The middle of a submersible steering servo's case, 100,000 a year, holds motor, sensor and gear pin in line under 0.15 N m of output torque. With z from the servo's underside and x from its centre, it joins a lid at z 3 and a 23 x 12 mm cover at z 16, each over a gasket on a 10.7 mm wide loop rounded about x ±5.52, and 1.1 mm screws pass at (±10.15, ±4.65). From below come a motor, 10 mm across and 8 over flats, its 4 mm boss rising at x 5.52 from z 15, and an 8.2 mm wide sensor with two snap hooks and a 1.4 mm shaft at x -5.52; a 1 mm pin stands at x 0.48 from z 11.85, gears 8.8 and 9.8 mm across turn on pin and sensor shaft from z 15.5 and 16.55, and a grommet 4.8 mm wide and 3.5 high fills the -x wall at the lid. The cover holds the upper ends of pin and output shaft; its room, 10.18 mm wide at z 16, slips over a lip on the deck, and two keys in it butt on the lip's ends at x -2.4. The lid's own lip, 10.06 mm wide and 0.6 high, enters from below.

Three axes must keep their centres while the case is loaded, so one stiff moulding in glass-filled nylon carries them all. A deck near the top carries the gears, and the part is cored from both ends. One half of the tool forms the three shaft seats.

The walls are about 1 mm thick, with half a degree of draft. The motor's flats press into the top 3 mm of its pocket with 0.04 mm of interference, which takes its reaction torque. Four ramped ribs grip the sensor's flats, and its hooks catch through slots in the deck.

The 8.8 mm gear starts below the deck's top face, so it runs in a 9.2 mm well with its floor at z 15.2. Small bosses under both gears take their thrust. The pin is pressed 3.6 mm deep into a blind hole, so no water or grease passes it.

The screw holes taper from both ends to 1.2 mm half way. The grommet's notch is open to the lid and narrows upward, which leads the neck in.

The part in build123d (millimetres):

```python
"""Middle body."""

from math import radians, tan
from build123d import *

FACES = (0.8, 0.8, 1.3, 3.6)
MOTOR_CENTRES = 5.04
PIN_CENTRES = 6
RUNNING_PLAY = 0.03
PRESS = 0.04
PIN_PRESS = 0.01
WHEEL_GAPS = (0.3, 0.25, 0.3, 0.25)
THRUST_PLAY = 0.05  # at each of the three thrust faces on an axis
HUB_WALL = 0.45
BORE_EDGE = 0.1
MOTOR_X = (MOTOR_CENTRES + PIN_CENTRES) / 2
OUTPUT_X = -MOTOR_X
PIN_X = OUTPUT_X + PIN_CENTRES
CASE_L = 23
CASE_W = 12
CORNER_R = 0.8
SEAM_EDGE = 0.12
LID_Z = 3
DECK_Z = 16
WALL, COVER_WALL = 1, 0.85
DRAFT = 0.5
FLARE = (DECK_Z - LID_Z) * tan(radians(DRAFT))
BODY_L, BODY_W = CASE_L + 2 * FLARE, CASE_W + 2 * FLARE
ROOM_W, UNDER_DECK_Z = CASE_W - 2 * WALL, DECK_Z - WALL
WELL_Z, UNDER_WELL_Z, WELL_D = 15.2, 14.3, 9.2
WHEEL_Z = [WELL_Z + sum(WHEEL_GAPS[:k + 1]) + sum(FACES[:k]) for k in range(4)]
DECK_LIP_W = 10.12
DECK_LIP_T = 0.85
DECK_LIP_H = 1
DECK_LIP_END_X = -2.4
LEAD_IN = 0.15
REBATE_H = 0.2
CHANNEL_H = 0.8
CHANNEL_T = 0.58
CHANNEL_W = DECK_LIP_W + 2 * CHANNEL_T
SCREW_INSET = 1.35
SCREW_HOLE_D = 1.2
SCREW_SPOTS = [(i * (CASE_L / 2 - SCREW_INSET), j * (CASE_W / 2 - SCREW_INSET)) for i in (-1, 1) for j in (-1, 1)]
PIN_D = 1
PIN_Z = 11.85
PIN_BOSS_D = 2.6
SOCKET_PLAY = 0.01
MOTOR_D = 10
MOTOR_FLATS = 8
MOTOR_BOSS_D = 4
SEAT_H, PARTITION_H, MOUTH = 3, 6, 0.3
POT_W = 8.2
POT_SHAFT_D = 1.4
GRIP_RIB_PITCH, GRIP_RIB_T, GRIP_RIB_L, GRIP = 3.6, 0.8, 2.6, 0.04
SHAFT_BOSS_D = 3.2
SHAFT_BOSS_Z = WHEEL_Z[1] - THRUST_PLAY
HOOK_Y = 3.1
HOOK_SLOT = (1.8, 0.95)
SLOT_W = 4.8
SLOT_Z = 6.5
SLOT_LEAN = 6
GROMMET_WALL_T = 1.7  # the end wall is flat inside where the grommet sits


def level(z, x=0, y=0):
    return Plane((x, y, z))


def drafted(sketch, height, angle):
    """A level sketch, extruded up or down by height, that narrows by angle on its way."""
    way, prisms = Vector(0, 0, height), []
    for face in sketch.faces():
        prism = Solid.extrude(face, way)
        sides = prism.faces().filter_by(lambda f: abs(f.normal_at().Z) < 0.5)
        prisms.append(prism.draft(sides, Plane(face.center(), z_dir=way), angle))
    return prisms


def stadium(z, width, band=0):
    """The outline round the output and motor axes; with band, only a strip that wide inside it."""
    with BuildSketch(level(z)) as outline:
        SlotCenterToCenter(2 * MOTOR_X, width)
        if band:
            SlotCenterToCenter(2 * MOTOR_X, width - 2 * band, mode=Mode.SUBTRACT)
    return outline.sketch


def flatted(plane, d, flats):
    with BuildSketch(plane) as outline:
        Circle(d / 2)
        Rectangle(flats, 2 * d, mode=Mode.INTERSECT)
    return outline.sketch


def notch(plane, grow=0):
    """The grommet's wedge-shaped notch, larger by grow at its sides and top; the plane's origin lies on the lid."""
    with BuildSketch(plane) as outline:
        Trapezoid(SLOT_W + 2 * grow, SLOT_Z - LID_Z + grow, 90 - SLOT_LEAN, align=(Align.CENTER, Align.MIN))
        fillet(outline.vertices().group_by(Axis.Y)[-1], CORNER_R + grow)
    return outline.sketch


with BuildPart() as body:
    with BuildSketch(level(LID_Z)):
        RectangleRounded(BODY_L, BODY_W, CORNER_R + FLARE)
    extrude(amount=DECK_Z - LID_Z, taper=DRAFT)
    chamfer(body.edges().group_by(Axis.Z)[0] + body.edges().group_by(Axis.Z)[-1], SEAM_EDGE)
    # Room for motor and potentiometer, with the motor's seat, the partition and the pin's boss
    flat_x = MOTOR_X - MOTOR_FLATS / 2
    with BuildPart(mode=Mode.SUBTRACT):
        add(drafted(stadium(UNDER_WELL_Z, ROOM_W), LID_Z - UNDER_WELL_Z, -DRAFT))
        with BuildSketch(level(UNDER_DECK_Z - SEAT_H, flat_x - WALL / 2)):
            Rectangle(CASE_W, CASE_W, align=(Align.MIN, Align.CENTER))
        extrude(amount=SEAT_H, mode=Mode.SUBTRACT)
        with BuildSketch(level(UNDER_DECK_Z, flat_x - WALL / 2), mode=Mode.PRIVATE) as partition:
            Rectangle(WALL, CASE_W)
        add(drafted(partition.sketch, -PARTITION_H, DRAFT), mode=Mode.SUBTRACT)
        with BuildSketch(level(UNDER_DECK_Z, PIN_X), mode=Mode.PRIVATE) as pin_boss:
            Circle(PIN_BOSS_D / 2)
            with Locations((flat_x - PIN_X - WALL / 2, 0)):
                Rectangle(PIN_BOSS_D, PIN_BOSS_D, align=(Align.MIN, Align.CENTER), mode=Mode.SUBTRACT)
        add(drafted(pin_boss.sketch, PIN_Z - COVER_WALL - UNDER_DECK_Z, DRAFT), mode=Mode.SUBTRACT)
        with BuildSketch(level(LID_Z, GROMMET_WALL_T - BODY_L / 2), mode=Mode.PRIVATE) as end_wall:
            Rectangle(WALL, CASE_W, align=(Align.MAX, Align.CENTER))
        add(drafted(end_wall.sketch, UNDER_DECK_Z - LID_Z, -DRAFT), mode=Mode.SUBTRACT)
    extrude(flatted(level(UNDER_DECK_Z, MOTOR_X), MOTOR_D - PRESS, MOTOR_FLATS - PRESS), amount=-SEAT_H, mode=Mode.SUBTRACT)
    with BuildSketch(level(UNDER_DECK_Z - SEAT_H + MOUTH, MOTOR_X + MOTOR_FLATS / 2 - PRESS / 2), mode=Mode.PRIVATE) as mouth:
        Rectangle(WALL, ROOM_W / 2, align=(Align.MAX, Align.CENTER))
    add(drafted(mouth.sketch, -MOUTH, -30), mode=Mode.SUBTRACT)
    # Four ramped ribs grip the flats of the potentiometer's housing, so that it cannot turn
    for i in (-1, 1):
        with BuildSketch(Plane.YZ.offset(OUTPUT_X + i * GRIP_RIB_PITCH / 2)):
            nose, back, foot = POT_W / 2 - GRIP, (ROOM_W + WALL) / 2, UNDER_WELL_Z - GRIP_RIB_L
            Polygon((nose, foot), (back, foot - 2 * (back - nose)), (back, UNDER_WELL_Z), (nose, UNDER_WELL_Z), align=None)
            mirror(about=Plane.YZ)
        extrude(amount=GRIP_RIB_T / 2, both=True)
    # Lip, which ends short of the second wheel, and the gasket's channel
    with BuildSketch(level(DECK_Z)):
        add(stadium(0, DECK_LIP_W, DECK_LIP_T))
        with Locations((DECK_LIP_END_X, 0)):
            Rectangle(CASE_L, CASE_W, align=(Align.MAX, Align.CENTER), mode=Mode.SUBTRACT)
    extrude(amount=DECK_LIP_H)
    chamfer(body.edges().group_by(Axis.Z)[-1], LEAD_IN)
    extrude(stadium(DECK_Z, CHANNEL_W, CHANNEL_T), amount=REBATE_H - CHANNEL_H, mode=Mode.SUBTRACT)
    # Well for the first wheel and the potentiometer's hooks, open over the motor's can
    with BuildSketch(level(WELL_Z)):
        with Locations(((OUTPUT_X + PIN_X) / 2, 0)):
            SlotCenterToCenter(PIN_CENTRES, DECK_LIP_W - 2 * DECK_LIP_T)
        with Locations((PIN_X, 0)):
            Circle(WELL_D / 2)
    extrude(amount=DECK_Z + DECK_LIP_H - WELL_Z, mode=Mode.SUBTRACT)
    with BuildSketch(level(WELL_Z)):
        with Locations((PIN_X, 0)):
            Circle(WELL_D / 2)
        add(flatted(level(0, MOTOR_X), MOTOR_D - PRESS, MOTOR_FLATS - PRESS), mode=Mode.INTERSECT)
    extrude(amount=UNDER_DECK_Z - WELL_Z, mode=Mode.SUBTRACT)
    # Thrust bosses of the first and second gears; the second is the bearing of the potentiometer's shaft
    with BuildSketch(level(WELL_Z, PIN_X)):
        Circle(PIN_D / 2 + HUB_WALL)
    extrude(amount=WHEEL_GAPS[0] - THRUST_PLAY)
    with BuildSketch(level(WELL_Z, OUTPUT_X)):
        Circle(SHAFT_BOSS_D / 2)
        with Locations((PIN_CENTRES, 0)):
            Circle(WELL_D / 2, mode=Mode.SUBTRACT)
    extrude(amount=SHAFT_BOSS_Z - WELL_Z)
    with Locations(Location((OUTPUT_X, 0, UNDER_WELL_Z), (180, 0, 0))):
        CounterSinkHole((POT_SHAFT_D + RUNNING_PLAY) / 2, POT_SHAFT_D / 2 + MOUTH, SHAFT_BOSS_Z - UNDER_WELL_Z, 90)
    # Seats of motor boss, potentiometer hooks and gear pin; the tool is corrected until their centres hold 0.02
    with BuildSketch(level(DECK_Z, MOTOR_X)):
        Circle((MOTOR_BOSS_D + SOCKET_PLAY) / 2)
    extrude(amount=-WALL, mode=Mode.SUBTRACT)
    with BuildSketch(level(WELL_Z, OUTPUT_X)):
        with GridLocations(0, 2 * HOOK_Y + HOOK_SLOT[1], 1, 2):
            Rectangle(*HOOK_SLOT)
    extrude(amount=UNDER_WELL_Z - WELL_Z, mode=Mode.SUBTRACT)
    with Locations((PIN_X, 0, WHEEL_Z[0] - THRUST_PLAY)):
        CounterSinkHole((PIN_D - PIN_PRESS) / 2, PIN_D / 2 + BORE_EDGE, WHEEL_Z[0] - THRUST_PLAY - PIN_Z, 90)
    # Screw holes, drafted from both ends
    for z, way in ((LID_Z, 1), (DECK_Z, -1)):
        with Locations(*[Plane((x, y, z), z_dir=(0, 0, way)) for x, y in SCREW_SPOTS]):
            Cone((SCREW_HOLE_D + FLARE) / 2, SCREW_HOLE_D / 2, (DECK_Z - LID_Z) / 2, align=(Align.CENTER, Align.CENTER, Align.MIN), mode=Mode.SUBTRACT)
    # Notch for the grommet, open to the lid; its taper leads the neck in
    extrude(notch(Plane.YZ.offset(-BODY_L / 2).shift_origin((-BODY_L / 2, 0, LID_Z))), amount=GROMMET_WALL_T + WALL, mode=Mode.SUBTRACT)

result = body.part
```
